In a robot vacuum's tank, dusty air must pass up through a filter and then down a chimney, with no other way. This piece holds the filter and makes that path under the PC lid, to which it is joined for good.
- Datum: the filter's centre, on the lid's underside. Positions left / rear / down, in mm.
- Filter: 100 × 42 × 10, top at 6 down, stopped by ribs on the lid. A foam band runs round it from 10 to 13 down and stands 0.9 out. A 3 mm sponge lies below.
- Chimney mouth: 28 to 78.4 left, 38 to 25 forward, 11 down, with an edge 1.5 wide all round. A 3 mm foam gasket on this piece seals it.
- The lid's rim, which ends 4.6 down, limits the room at 76.5 left and 36.1 forward. Below it the bin's walls do, at 79.9 left and 39.5 forward.
- Up to 5 kPa across a clogged filter. Owners change the filter by hand and rinse the lid.
- Space below is wanted for dust.
- 100,000 a year.

The air has to turn from up to down inside a shallow lid. I make a tray under the lid that joins the filter's top to the chimney, and hang a socket for the filter from it. Its upper edge is welded to the lid, so it is PC as well, injection moulded with 1.5 mm walls. A flat edge can't be trusted to weld tight all round, so a pointed ridge runs along its middle, 0.5 wide and 0.4 high, that melts into the seam.

The socket gives the filter 0.3 mm of play at its mouth and, by its draft, 0.2 at its top. At the foam band, 0.9 proud, the play is about 0.23, so the band is squeezed by 0.67 and seals there. A clogged filter is pushed up with 0.005 × 100 × 42 = 21 N, onto the lid's ribs and not out of the socket. The socket ends 19.5 mm down, just below the sponge, and its mouth is chamfered so that the filter finds its way in. But the filter then lies 3.5 mm inside the socket, and by itself it gives an owner nothing to pull it out by. So I ask the filter's designer for a pull tab on the lower edge of its own frame, 15 mm wide and 20 long. It lies folded flat between the filter and the sponge, where it covers 7% of the filter's face, and an owner who takes the sponge out finds it. The sponge gives way to it, so the socket needs no room for it.

The tray's underside lies 9 mm down, 2 above the chimney, so the 3 mm gasket is squeezed by a third. Its outlet, 46.4 × 8.5 mm, is smaller than the chimney's mouth, because the lid's rim takes room on two sides. The tray covers only the filter and the way to the chimney; the rest is left for dust.

The part in FreeCAD (millimetres):

```python
"""Filter frame. Welded under the lid, so that the only way from the dust to the chimney is through the filter.

x points left, y to the rear and z up; the brief's datum lies at (0, 99.5, 68).
"""

import math
import FreeCAD as App
import Part
from FreeCAD import Vector

RIB = 1.6
DRAFT = 0.6  # degrees, on ribs, bores and hidden walls
RIB_COVE = RIB / 2
CASE_COVE = 0.6
SEAM = 0.2  # between the frame and the lid's rim
AIR_DUCT = (28, 76, 43.6, 50.4)
SEAL_T = 3
TANK_TOP = 68
DUST = [(80, 59.9), (80, 119), (46, 134)]
LID_RIM = (2, 3.5, 63.4)
FILTER, FILTER_Z, SPONGE_T = (-50, 50, 78.5, 120.5), (52, 62), 3  # it lies under the lid, and the air rises through it
FILTER_PLAY = 0.3
CHIMNEY, CHIMNEY_TOP, FRAME_WALL = (AIR_DUCT[0], DUST[0][0] - 1.6, 61.5, 74.5), 57, 1.5  # clean air goes down it to the blower
FRAME_Z = CHIMNEY_TOP + SEAL_T * 2 / 3
WELD_RIDGE = (0.5, 0.4)  # width and height of the ridge on the upper edge, which melts into the seam with the lid


def poly(points, inset, z):
    """A counterclockwise polygon at z, moved inwards by inset; a third number at a corner rounds it."""
    corners = []
    for i, p in enumerate(points):
        before, here, after = [Vector(q[0], q[1], z) for q in (points[i - 1], p, points[(i + 1) % len(points)])]
        u, v = (here - before).normalize(), (after - here).normalize()
        n, m = Vector(-u.y, u.x, 0), Vector(-v.y, v.x, 0)
        corner = here + (n + m) * (inset / (1 + n.dot(m)))
        if len(p) > 2 and p[2]:
            radius, turn = p[2] - inset, u.getAngle(v)
            reach = radius * math.tan(turn / 2)
            start, end = corner - u * reach, corner + v * reach
            angle = math.atan2(-n.y, -n.x)
            circle = Part.Circle(start + n * radius, Vector(0, 0, 1), radius)
            corners.append((start, end, Part.ArcOfCircle(circle, angle, angle + turn)))
        else:
            corners.append((corner, corner, None))
    edges = []
    for i, (start, end, arc) in enumerate(corners):
        edges.append(Part.LineSegment(corners[i - 1][1], start).toShape())
        if arc:
            edges.append(arc.toShape())
    return Part.Wire(edges)


def rect(x0, x1, y0, y1, r=0):
    return [(x0, y0, r), (x1, y0, r), (x1, y1, r), (x0, y1, r)]


def drawn(points, start, end, taper=DRAFT, inset=0):
    """Extrudes from start to end; the solid narrows on the way by taper."""
    if not taper:
        return Part.Face(poly(points, inset, start)).extrude(Vector(0, 0, end - start))
    narrowing = abs(end - start) * math.tan(math.radians(taper))
    return Part.makeLoft([poly(points, inset, start), poly(points, inset + narrowing, end)], True, True)


def blend(shape, r, *points):
    """Rounds the edge that lies nearest to each point."""
    edges = []
    for p in points:
        vertex = Part.Vertex(Vector(*p))
        edges.append(min(shape.Edges, key=lambda e: e.distToShape(vertex)[0]))
    return shape.makeFillet(r, edges)


def filter_plan(more=0):
    x0, x1, y0, y1 = FILTER
    return rect(x0 - more, x1 + more, y0 - more, y1 + more)


def frame_plan():
    """The clean room under the lid: over the filter, along its left side, and forward to the chimney."""
    (x0, x1, y0, y1), more, rim = FILTER, FILTER_PLAY + FRAME_WALL, LID_RIM[1] + SEAM
    neck, left, front = CHIMNEY[0] - FRAME_WALL, DUST[0][0] - rim, DUST[0][1] + rim
    return [(x0 - more, y0 - more), (neck, y0 - more), (neck, front), (left, front, 2), (left, y1 - 12), (x1 + more + 1.5, y1 + more), (x0 - more, y1 + more)]


def outlet_seat():
    """Outline and hole of the face that the filter's frame lays on the chimney."""
    x0, x1, y0, y1 = CHIMNEY
    rim = LID_RIM[1] + SEAM + FRAME_WALL + 0.2
    return (x0 - 2.9, x1 + 1, y0 - 1, y1 + RIB), (x0 + 0.2, DUST[0][0] - rim, DUST[0][1] + rim, y1 - 0.7)


(seat_plan, hole), floor, foot = outlet_seat(), FRAME_Z + FRAME_WALL, FILTER_Z[0] - SPONGE_T - 0.5

frame = drawn(frame_plan(), FRAME_Z, TANK_TOP)
frame = frame.fuse(drawn(rect(*seat_plan, 4), FRAME_Z, floor, 0)).removeSplitter()
frame = frame.fuse(drawn(filter_plan(FILTER_PLAY + FRAME_WALL), FRAME_Z, foot)).removeSplitter()
frame = frame.cut(drawn(frame_plan(), TANK_TOP, floor, inset=FRAME_WALL))

x1, y0, y1 = FILTER[1:]
frame = blend(frame, RIB_COVE, (x1 + FILTER_PLAY + FRAME_WALL, y0 + 20, FRAME_Z))
frame = blend(frame, CASE_COVE, (x1, seat_plan[2] + 3, floor))
frame = blend(frame, CASE_COVE, (hole[1], y0, floor), (hole[1] - 10, y1 - 6, floor), (x1, hole[2], floor), (hole[0], hole[3], floor))

frame = frame.cut(drawn(filter_plan(FILTER_PLAY - 0.08), FRAME_Z, floor, 0))
frame = frame.cut(drawn(filter_plan(FILTER_PLAY), foot, FRAME_Z, 0.52))
frame = frame.cut(drawn(filter_plan(FILTER_PLAY + 0.6), foot, foot + 1.1, 30))
frame = frame.cut(drawn(rect(*hole, 1), FRAME_Z, floor + 1, 0))

wide, high = WELD_RIDGE
ridge = drawn(frame_plan(), TANK_TOP, TANK_TOP + high, 30, (FRAME_WALL - wide) / 2)
ridge = ridge.cut(drawn(frame_plan(), TANK_TOP, TANK_TOP + high, -30, (FRAME_WALL + wide) / 2))
frame = frame.fuse(ridge).removeSplitter()

result = frame
Part.show(result)
```
